- Weather cover for the electronics on top of a six-rotor drone; 50 a year.
- Datum: centre of the aircraft at the height of the arms' axes, x towards the nose.
- It covers a deck plate 392 mm long and about 305 mm wide, whose top is at z = 24.5.
- A 10 mm foam gasket on the deck's rim must be pressed from the side all round.
- Tallest item: a compass at x = 190, its top at z = 95.5.
- Six arms leave at 30°, 90°, 150°, 210°, 270° and 330°, in sleeves 35 mm across with a 37 mm shoulder. The cover must lift off with the arms in place.
- Four posts with M4 threads at z = 0 have outer faces at (95, ±126) and (-107, ±126), turned 50° and 139° from the nose. Rubber bushes on them are 6 mm long when pressed.
- Rain, sun, salt air and propeller wash.

This is a light shell that must shed rain, seal on a gasket and lift straight up. I vacuum-form it from ASA, which stands sunlight, with a 2 mm wall. The tool is raised, so the inner face, where the gasket bears, takes the tool's shape.

The shell is 414 mm long, about 319 mm wide (327 mm before the arches are cut) and 152 mm high. Every section is smaller than the one below it, so it leaves the tool upwards. At nose and tail the skirt leans in 2 mm over 26 mm, about 4°.

Six arches, 76 mm wide and open at the bottom, pass over the arms. They end at z = 32, below the gasket's top at 34.5, which leaves a closed band of 2.5 mm for the seal. That band is narrow, so the rain test must check it. Rounded upper corners of 22 mm keep the arches from starting cracks.

Four 5 mm holes take M4 screws into the posts with some play. Arches and holes are cut after forming.

The part in build123d (millimetres):

```python
"""Canopy."""

import math
from build123d import *

ARM_ANGLES = [30, 90, 150, 210, 270, 330]
CANOPY_WALL = 2
CANOPY_ROWS = [
    (-26, 222, 33, 81, 151, 164, -97, 153, -192, 45, 30),
    (0, 220, 32, 80, 149, 162, -96, 151, -190, 44, 30),
    (26, 218, 31, 79, 147, 160, -95, 149, -188, 43, 30),
    (44, 216, 31, 79, 138, 150, -94, 139, -184, 42, 30),
    (62, 214, 32, 84, 114, 122, -95, 112, -177, 42, 30),
    (82, 211, 34, 90, 101, 107, -97, 99, -170, 41, 30),
    (104, 207, 36, 96, 88, 93, -100, 87, -162, 39, 28),
    (119, 194, 33, 95, 71, 76, -100, 73, -150, 35, 24),
    (125, 160, 25, 80, 48, 53, -92, 52, -133, 27, 18),
    (126, 122, 16, 60, 28, 32, -80, 31, -114, 17, 12),
]
ARCH_W, ARCH_TOP, ARCH_R = 76, 32, 22
CANOPY_SCREW_FROM_SHOULDER = 26
CLAMP_RADII = (84, 138)
CUT = Mode.SUBTRACT


def outline(points, plane=Plane.XY, radius=0):
    """A closed polygon on a plane, its corners rounded."""
    with BuildSketch(plane) as sketch:
        Polygon(*points, align=None)
        if radius:
            fillet(sketch.vertices(), radius)
    return sketch.sketch


def mirrored(half):
    """A symmetric outline from its points on the +y side."""
    return half + [(x, -y) for x, y in reversed(half)]


def rod(at, along, d, length, mode=Mode.ADD):
    add(Solid.make_cylinder(d / 2, length, Plane(at, z_dir=along)), mode=mode)


def hole(at, along, d, depth):
    rod(at, along, d, depth, CUT)


def canopy_corners(row):
    _, nose, nose_w, front_x, front_y, waist, rear_x, rear_y, tail, tail_w, _ = row
    return [Vector(p) for p in mirrored([(nose, nose_w), (front_x, front_y), (0, waist), (rear_x, rear_y), (tail, tail_w)])]


def facets(row):
    """Each side of a canopy section: its middle and its outward normal."""
    corners = canopy_corners(row)
    return [((a + b) / 2, (b - a).cross(Vector(0, 0, 1)).normalized()) for a, b in zip(corners, corners[1:] + corners[:1])]


def inset(row, by):
    """The corners of a section whose sides are each moved inward by their own amount."""
    sides = [(n, n.dot(p) - d) for (p, n), d in zip(facets(row), by)]
    return [((c * m.Y - d * n.Y) / n.cross(m).Z, (d * n.X - c * m.X) / n.cross(m).Z) for (n, c), (m, d) in zip(sides[-1:] + sides, sides)]


def eased(rows):
    """Cuts the corners between rows, so that a loft through them flows and never bulges."""
    pairs = [tuple(p + (q - p) * t for p, q in zip(a, b)) for a, b in zip(rows, rows[1:]) for t in (0.25, 0.75)]
    return [rows[0], *pairs, rows[-1]]


def canopy_body(wall=0):
    """The canopy's skin as a solid, or with a wall the room under it."""
    rows, sections = eased(eased(CANOPY_ROWS)), []
    for k, row in enumerate(rows):
        under, over = rows[max(k - 1, 0)], rows[min(k + 1, len(rows) - 1)]
        slopes = [(a - b).dot(n) / (over[0] - under[0]) for (a, _), (b, _), (_, n) in zip(facets(under), facets(over), facets(row))]
        drop = wall * min(slopes) / math.hypot(1, min(slopes))
        by = [min(wall * math.hypot(1, s) - s * drop, 1.6 * wall) for s in slopes]
        sections.append(outline(inset(row, by), Plane.XY.offset(row[0] - drop), row[-1] - wall / 2))
    with BuildPart() as body:
        loft(sections)
    return body.part


def canopy_screws():
    """Where each canopy screw meets the skin, and the way that it faces."""
    corners, sides = canopy_corners(CANOPY_ROWS[1]), facets(CANOPY_ROWS[1])
    return [(corners[a] + (corners[b] - corners[a]).normalized() * CANOPY_SCREW_FROM_SHOULDER, sides[min(a, b)][1])
            for a, b in ((1, 0), (3, 4), (6, 5), (8, 9))]


CANOPY_SCREWS = canopy_screws()

skin, room = canopy_body(), canopy_body(CANOPY_WALL)
with BuildPart() as canopy:
    add(skin)
    add(room, mode=CUT)
    for angle in ARM_ANGLES:
        with BuildSketch(Plane.YZ.rotated((0, 0, angle)).offset(CLAMP_RADII[0])):
            with Locations((0, ARCH_TOP)):
                RectangleRounded(ARCH_W, 4 * ARCH_TOP, ARCH_R, align=(Align.CENTER, Align.MAX))
        extrude(amount=CANOPY_ROWS[0][1], mode=CUT)
    for at, out in CANOPY_SCREWS:
        hole(at + out * 2, -out, 5, 8)

result = canopy.part
```
